A lathe's M60 x 2 drawtube pulls a chuck's plunger with 23.2 kN and pushes it back. The plunger can't turn, so a rotating coupling is needed between the two. Take the front face of the plunger's retaining ring as datum. The ring is 11 mm thick with a 66.4 mm bore. Ahead of the datum the plunger leaves a 70.4 mm bore for 5.5 mm, then 66.4 mm up to a shoulder at 12.2 mm, which takes the push. The spindle nose comes within 14 mm behind the datum. Bar of 45 mm must pass through. The fitter takes the chuck's cover off and turns the coupling from the front, through a 56 mm opening; a sprung 4 mm ball in the ring, 5.5 mm behind the datum, should keep it from creeping. 600 a year.

The coupling must turn freely by hand but carry the pull, so it is a threaded barrel with a collar, turned from tempered 42CrMo4.

The barrel is 66 mm across. Its collar, 70 mm and 5 mm thick, bears on the ring over about 280 mm², allowing for a 0.5 mm chamfer in the ring: 23,200 / 280 = 83 N/mm². The front face stands at 12 mm, so it takes the push with 0.2 mm of end play, before the collar could touch.

The barrel ends 12 mm behind the datum, 2 mm short of the spindle nose. This gives 18 mm of thread, with a relief before a lip that stops the drawtube. The lip's bore is 52 mm and passes the bar; four notches in it take a pronged wrench.

Twelve flutes, only 0.6 mm deep, hold the ball every 30 degrees yet let it climb out under the wrench. Between thread and flutes the barrel still carries the pull at about 41 N/mm².

CAD program (OpenSCAD, mm):

```openscad
// Draw nut.

$fn = 192;

EDGE = 0.5;  // chamfer on edges and at the mouths of holes
THROUGH_D = 52;
RING_T = 11;
DRAW_THREAD = 60;
BARREL_D = 66;
BARREL_L = RING_T + 1;  // at full stroke the nut stops 2 ahead of the A2-6 nose
COLLAR_D = 70;
COLLAR_T = 5;
NUT_FRONT = 12;
// the drawtube bottoms on a lip
STOP_LIP_Z = 9;
THREAD_RELIEF_D = 61;
THREAD_RELIEF_W = 3;
// four notches in that lip take the wrench
WRENCH_W = 10;
WRENCH_R = 3.5;
// shallow and without a lip: the ball climbs out at 31 degrees
FLUTES = 12;
FLUTE_D = 10;
FLUTE_DEEP = 0.6;
FLUTE_L = 9;
DETENT_ANGLE = 67.5;
FLUTE_PCD = BARREL_D + FLUTE_D - 2 * FLUTE_DEEP;
FLUTE_ANGLES = [for (k = [0 : FLUTES - 1]) DETENT_ANGLE + 360 * k / FLUTES];

eps = 0.01;

module circle_of(pcd, angles, z = 0) {
    for (a = angles)
        translate([0, 0, z]) rotate([0, 0, a]) translate([pcd / 2, 0, 0]) children();
}

module rectangle_rounded(length, width, radius) {
    offset(r = radius)
        square([length - 2 * radius, width - 2 * radius], center = true);
}

// The blank that an outline of (radius, z) sweeps.
module blank() {
    r = BARREL_D / 2;
    thread = DRAW_THREAD / 2;
    relief = THREAD_RELIEF_D / 2;
    rotate_extrude()
        polygon([
            [thread + EDGE, -BARREL_L],
            [r - EDGE, -BARREL_L],
            [r, EDGE - BARREL_L],
            [r, 0],
            [COLLAR_D / 2, 0],
            [COLLAR_D / 2, COLLAR_T - EDGE],
            [COLLAR_D / 2 - EDGE, COLLAR_T],
            [r, COLLAR_T],
            [r, NUT_FRONT - EDGE],
            [r - EDGE, NUT_FRONT],
            [THROUGH_D / 2, NUT_FRONT],
            [THROUGH_D / 2, STOP_LIP_Z],
            [relief, STOP_LIP_Z],
            [relief, STOP_LIP_Z - THREAD_RELIEF_W],
            [thread, STOP_LIP_Z - THREAD_RELIEF_W],
            [thread, EDGE - BARREL_L]
        ]);
}

module nut() {
    difference() {
        blank();
        translate([0, 0, STOP_LIP_Z - eps])
            linear_extrude(height = BARREL_L + eps)
                for (turn = [0, 90])
                    rotate(turn) rectangle_rounded(DRAW_THREAD, WRENCH_W, WRENCH_R);
        circle_of(FLUTE_PCD, FLUTE_ANGLES, -BARREL_L)
            translate([0, 0, -eps]) cylinder(d = FLUTE_D, h = FLUTE_L + eps);
    }
}

nut();
```
